Pallets are pushed against a raised bar whose underside is 102 mm above the floor, and at its outer end the bar stands on an upright steel foot plate 90 mm wide and 12.7 mm thick. If a pallet truck comes in off line, the tips of its forks can run in under the bar and strike that plate on its edge. We want a block on the plate's inner face, under the bar, that meets them over a broader front, at heights from about 10 to 80 mm. Truck and empty pallet weigh some 100 kg and come at walking pace, 1 m/s, so the knock is about 50 J. It must not rest on the uneven floor or touch the bar. Two go on each station, 400 a year.

A short upright length of 80 × 40 × 3 mm rectangular tube does this with one saw cut at each end. A solid block would pass the whole knock into the foot plate, while a tube wall can dent and take up some of the 50 J. How deep the dent gets is to be tested.

The 80 mm side lies along the foot plate and is welded to it. The 40 mm side faces the forks, flush with the plate's edge, and widens the front from 12.7 to about 53 mm. Centred on the 90 mm plate, it would lie 5 mm behind that edge, and a fork tip that reaches across both would still strike the 12.7 mm edge first. Set flush, the tube ends 10 mm inside the plate's other edge. Seen from the bar, the forks come from the right at one of a station's two feet and from the left at the other, so the feet are welded as a left and a right one; the tubes are all alike. The tube is 74 mm long. Set 7 mm above the floor it clears bumps, and its top then stays 21 mm under the bar. Both ends are open, so the powder coat reaches the inside. S235 welds readily to the plate.

The part in CadQuery (millimetres):

```python
"""Pallet stop. 80 x 40 tube along z, its broad side along x. Its lower end lies on z = 0, which is 7 above the floor.
It is welded on with its narrow side flush with the foot plate's edge toward the forks."""

import cadquery as cq

block = (7, 81)
width, height, wall, r = 80, 40, 3, 6

length = block[1] - block[0]

bore = (
    cq.Workplane("XY")
    .rect(width - 2 * wall, height - 2 * wall)
    .extrude(length)
    .edges("|Z")
    .fillet(r - wall)
)

tube = (
    cq.Workplane("XY")
    .rect(width, height)
    .extrude(length)
    .edges("|Z")
    .fillet(r)
    .cut(bore)
)

result = tube
```
